A drone's battery bay is closed from above by a hinged cover. This part is the cover's outer skin. Heights are from the underside of the ring that carries it.

- Ring: flat aluminium, 3 mm thick, radius 148.2 at its foot. Its edge is bevelled inward at 41 degrees from the vertical. The skin rests on that bevel, and its edge must stay above a hinge leaf that lies against the ring's underside.
- Batteries below: tops at 11.3 mm, over an area of 200 x 184 mm. Their plugs rise to 25.3 mm, 99 mm from the centre.
- A locking screw stands 139 mm from the centre. Its head is 7 mm across and is reached from above, through a tube of 8 mm bore and 11 mm outside that stands on the ring and is bonded to the skin's inside.
- Rain must run off. -20 to 45 °C, and airflow at 15 m/s.
- As light as possible; 150 a year.

A flat cover of this size would flutter and hold water. A dome is stiff from its curvature once the ring holds its edge, so I can keep the skin at 1 mm. It is polycarbonate, vacuum formed over a single domed tool and then trimmed. PC stays tough at -20 °C.

The dome is part of a sphere of 200 mm radius, 67.5 mm high. At its foot it leans in by about 41 degrees, so it lies flat on the ring's bevel and the bond has its full width. Over the battery plugs the inside is about 40 mm up, well clear of their 25.3 mm. The edge sits 0.2 mm above the ring's underside, to miss the hinge.

The only opening is an 8 mm hole above the screw, bored upright through the slope on the router. It continues the bore of the screw's tube, which keeps the rain that falls in there out of the battery bay. There are no ribs or flanges, so the skin lifts straight off its tool.

The part in CadQuery (millimetres):

```python
"""Lid. z = 0 is the skin's edge, 0.2 above the ring's underside."""

import math
import cadquery as cq

DOME_R, DOME_H = 200, 67.5
LID_WALL = 1
LID_SCREW_X = 139
WELL_BORE = 8


def dome(wall=0, foot=0):
    """The lid's dome as a solid, wall inside its skin, down to the height foot."""
    r, centre = DOME_R - wall, DOME_H - DOME_R
    edge = (math.sqrt(r ** 2 - (foot - centre) ** 2), foot)
    half = math.asin(edge[0] / r) / 2
    return (
        cq.Workplane("XZ")
        .moveTo(0, centre + r)
        .threePointArc((r * math.sin(half), centre + r * math.cos(half)), edge)
        .lineTo(0, foot)
        .close()
        .revolve(360, (0, 0, 0), (0, 1, 0))
        .rotate((0, 0, 0), (0, 0, 1), 90)
    )


skin, room = dome(), dome(LID_WALL, -1)
screw_hole = (
    cq.Workplane("XY")
    .moveTo(LID_SCREW_X, 0)
    .circle(WELL_BORE / 2)
    .extrude(DOME_H)
)

result = skin.cut(room).cut(screw_hole)
```
